This housing closes a servo motor's rear, fixes its rear bearing and carries the position sensor. Datum: the joint with the frame, on the shaft's axis; z rearward.

- Frame: bore 56, sealed; four M3 cap screws at (-16.2, 26.8) and its quarter turns, heads bearing at z = 4.5; 2 mm dowel at (-11.3, -27.9).
- Bearing: 28 x 8, z = -6 to 2, without play along the shaft. It carries 150 N across and 200 N rearward.
- Sensor: seat at z = 4.5, pilot 24, body 48.8 across; M2.5 screws at radius 20, at 60, 180 and 300 degrees, reaching z = 0.7; peg 2 mm at (-10.5, -18).
- Cover: bore 54, gasket face at z = 8.5, screw bosses that stop at z = 11 to set the gasket's squeeze, M2.5 screws at (15, 25.5) and its quarter turns.
- Inside, winding resin with a 34.8 bore ends at z = -3.5; the rotor ends at -11.

Outline: 60 square, clear of 8.5 mm heads at (±24.75, ±24.75). 100 °C. 50,000 a year.

Bearing, sensor and frame must share an axis, so spigot, bearing seat and sensor pilot are turned in one chucking on an A380 die casting.

The bearing seat is 27.975 mm. At 100 °C the aluminium outgrows the ring by (21.8 - 12.5)e-6 x 28 x 80 = 0.02 mm, so the 0.025 mm of interference just lasts with a full-size ring. With the seat at the loose end of P7 (-0.014) and a ring 0.009 mm under size, only 0.005 mm is left cold and none above about 40 °C, so the ring is bonded as well, and there the bond must hold it. A shoulder at z = 2 takes the rearward load. A circlip holds the other side, in a groove with 2.1 mm of metal in front of it and 2.2 mm round it.

The bearing's boss is 33.6 mm across at its tip, so it reaches inside the resin's bore. The floor is only 2.5 mm thick, so three pads behind the sensor screws bring their threads to 3.8 mm of engagement. The tie screws' heads sit in notches open to the corners. A 53.7 mm lip round the sensor centres the cover and stops its screw bosses at z = 11. The notches leave the gasket a land of only 1.1 mm beside it, which the sealing test must prove.

The model, in build123d:

```python
"""Rear bracket. z = 0 is the joint face; names ending in _AT count from the motor's mounting face, 76 mm in front of it."""

import math
from build123d import *

SQUARE = 60
FLAT_W = 39  # between the corner reliefs
CORNER_R = 5.25  # of the corner reliefs
EDGE_R = 1.2
BRACKET_AT = 76
BRACKET_L = 8.5
CAST_DRAFT = 1.5
CORE_DRAFT = 3
LEAD_IN = 0.4
SLIP = 0.02  # a spigot's play, taken off the spigot
CLEARANCE = {2: 2.4, 2.5: 2.9, 3: 3.4}
DRILL_POINT = 140
TIE_THREAD = 3
TIE_XY = (-16.2, 26.8)
TIE_NOTCH_R = 3.2
DOWEL_D = 2
DOWEL_XY = (-11.3, -27.9)
DOWEL_HOLE_DEPTH = 4
REAR_BEARING = (12, 28, 8, 17.1)  # 6001
REAR_BEARING_AT = 70
REAR_BEARING_END = REAR_BEARING_AT + REAR_BEARING[2]
REAR_SEAT_UNDER = 0.025  # P7
REAR_SEAT_D = REAR_BEARING[1] - REAR_SEAT_UNDER  # its outer ring is shrunk in and bonded
CIRCLIP_GROOVE_D = 29.4
CIRCLIP_GROOVE_W = 1.3
CIRCLIP_LAND = 2.1
SPIGOT_WALL = 2.2
CAST_FILLET = 1
ORING_GROOVE_W = 1.3
ORING_GROOVE_DEPTH = 0.8
ORING_LAND = 0.7  # from the joint face to the groove
CORE_D = 56
REAR_SPIGOT_L = 3.1
REAR_BOSS_D = 33.6
FLOOR_T = 2.5
SHOULDER_BORE = 24
ENCODER_ROOM_D = 50
LIP_D, LIP_H = 53.7, 2.5  # centres and stops the cover
PAD_D = 6
SEAT_Z = REAR_BEARING_END - BRACKET_AT
FLOOR_Z = SEAT_Z + FLOOR_T
CIRCLIP_Z = REAR_BEARING_AT - BRACKET_AT - CIRCLIP_GROOVE_W
REAR_BOSS_Z = CIRCLIP_Z - CIRCLIP_LAND
CLOCK_HOLE_D = 2.2
CLOCK_XY = (-10.5, -18)
ENCODER_THREAD = 2.5
ENCODER_SCREW_R = 20
COVER_THREAD = 2.5
COVER_SCREW_XY = (15, 25.5)
ON_BASE = (Align.CENTER, Align.CENTER, Align.MIN)


def polar(radius, angle):
    return radius * math.cos(math.radians(angle)), radius * math.sin(math.radians(angle))


def pinwheel(xy):
    """A point and its three turns about the axis."""
    x, y = xy
    return [(x, y), (-y, x), (-x, -y), (y, -x)]


def lean(length, angle):
    return length * math.tan(math.radians(angle))


TIE_HOLES = pinwheel(TIE_XY)
COVER_HOLES = pinwheel(COVER_SCREW_XY)
ENCODER_HOLES = [polar(ENCODER_SCREW_R, 60 + 120 * k) for k in range(3)]


def half_section(points, rounds=(), radius=0):
    """A section to revolve about z, from (r, z) corners; those in rounds are filleted."""
    with BuildSketch(Plane.XZ) as section:
        with BuildLine():
            Polyline(*points, close=True)
        make_face()
        if rounds:
            fillet([section.vertices().sort_by_distance((*p, 0))[0] for p in rounds], radius)
    return section.sketch


def body_outline():
    """The square with its four corner reliefs, which clear the heads of M5 mounting screws."""
    with BuildSketch() as outline:
        Rectangle(SQUARE, SQUARE)
        with GridLocations(SQUARE, SQUARE, 2, 2):
            RectangleRounded(SQUARE - FLAT_W, SQUARE - FLAT_W, CORNER_R, mode=Mode.SUBTRACT)
        fillet([v for v in outline.vertices() if max(abs(v.X), abs(v.Y)) > SQUARE / 2 - EDGE_R], EDGE_R)
    return outline.sketch


def corner_pocket(xy, radius, z):
    """A pocket round a screw's head that is open toward the corner beside it."""
    with BuildSketch(Plane.XY.offset(z)) as pocket:
        with Locations([tuple(v + math.copysign(radius, v) for v in xy)]):
            RectangleRounded(4 * radius, 4 * radius, radius)
    return pocket.sketch


def blind_hole(d, depth, thread=0, tap_depth=0):
    """A drilled hole along +z from z = 0, with its point, and its thread if it has one."""
    mouth = [(thread / 2, 0), (thread / 2, tap_depth), (d / 2, tap_depth)] if thread else [(d / 2, 0)]
    with BuildPart() as hole:
        revolve(half_section([(0, 0), *mouth, (d / 2, depth), (0, depth + lean(d / 2, 90 - DRILL_POINT / 2))]), Axis.Z)
    return hole.part


def spigot(bore, length, face, way):
    """Corners of a spigot with its O-ring groove, from the joint face to the tip."""
    r, floor = (bore - SLIP) / 2, bore / 2 - ORING_GROOVE_DEPTH
    steps = [(r, 0), (r, ORING_LAND), (floor, ORING_LAND), (floor, ORING_LAND + ORING_GROOVE_W), (r, ORING_LAND + ORING_GROOVE_W),
             (r, length - LEAD_IN), (r - LEAD_IN, length)]
    return [(x, face + way * z) for x, z in steps]


REAR_SPIGOT = spigot(CORE_D, REAR_SPIGOT_L, 0, -1)
BRACKET_DISH = [(CORE_D / 2 - SPIGOT_WALL, -REAR_SPIGOT_L), (CORE_D / 2 - SPIGOT_WALL - lean(REAR_SPIGOT_L + SEAT_Z, CORE_DRAFT), SEAT_Z),
                (REAR_BOSS_D / 2 + lean(SEAT_Z - REAR_BOSS_Z, CORE_DRAFT), SEAT_Z), (REAR_BOSS_D / 2, REAR_BOSS_Z)]
BRACKET_BORE = [(REAR_SEAT_D / 2 + LEAD_IN, REAR_BOSS_Z), (REAR_SEAT_D / 2, REAR_BOSS_Z + LEAD_IN), (REAR_SEAT_D / 2, SEAT_Z), (SHOULDER_BORE / 2, SEAT_Z)]
CIRCLIP_GROOVE = [(REAR_SEAT_D / 2, CIRCLIP_Z), (CIRCLIP_GROOVE_D / 2, CIRCLIP_Z),
                  (CIRCLIP_GROOVE_D / 2, CIRCLIP_Z + CIRCLIP_GROOVE_W), (REAR_SEAT_D / 2, CIRCLIP_Z + CIRCLIP_GROOVE_W)]
BRACKET_ROOM = [(ENCODER_ROOM_D / 2, BRACKET_L + LIP_H), (ENCODER_ROOM_D / 2, FLOOR_Z), (SHOULDER_BORE / 2 + LEAD_IN, FLOOR_Z), (SHOULDER_BORE / 2, FLOOR_Z - LEAD_IN)]
BRACKET_LIP = [(LIP_D / 2 - LEAD_IN, BRACKET_L + LIP_H), (LIP_D / 2, BRACKET_L + LIP_H - LEAD_IN), (LIP_D / 2, BRACKET_L)]

with BuildPart() as bracket:
    extrude(body_outline(), BRACKET_L, taper=CAST_DRAFT)
    Cylinder(CORE_D / 2 - SPIGOT_WALL / 2, BRACKET_L, align=ON_BASE, mode=Mode.SUBTRACT)
    hub = [*REAR_SPIGOT, *BRACKET_DISH, *BRACKET_BORE[:2], *CIRCLIP_GROOVE, *BRACKET_BORE[2:], *BRACKET_ROOM[::-1], *BRACKET_LIP, (REAR_SPIGOT[0][0], BRACKET_L)]
    revolve(half_section(hub, BRACKET_DISH[1:3], CAST_FILLET), Axis.Z)
    with Locations(ENCODER_HOLES):  # pads that give the threads their length
        Cone(PAD_D / 2, PAD_D / 2 + lean(SEAT_Z, CORE_DRAFT), SEAT_Z, align=ON_BASE)
    for xy in TIE_HOLES:
        extrude(corner_pocket(xy, TIE_NOTCH_R, BRACKET_L), FLOOR_Z - BRACKET_L, taper=CORE_DRAFT, mode=Mode.SUBTRACT)
    for places, d in ((TIE_HOLES, CLEARANCE[TIE_THREAD]), (COVER_HOLES, COVER_THREAD), (ENCODER_HOLES, ENCODER_THREAD), ([CLOCK_XY], CLOCK_HOLE_D)):
        with Locations(places):
            Cylinder(d / 2, BRACKET_L, align=ON_BASE, mode=Mode.SUBTRACT)
    with Locations(DOWEL_XY):
        add(blind_hole(DOWEL_D, DOWEL_HOLE_DEPTH), mode=Mode.SUBTRACT)

result = bracket.part
```
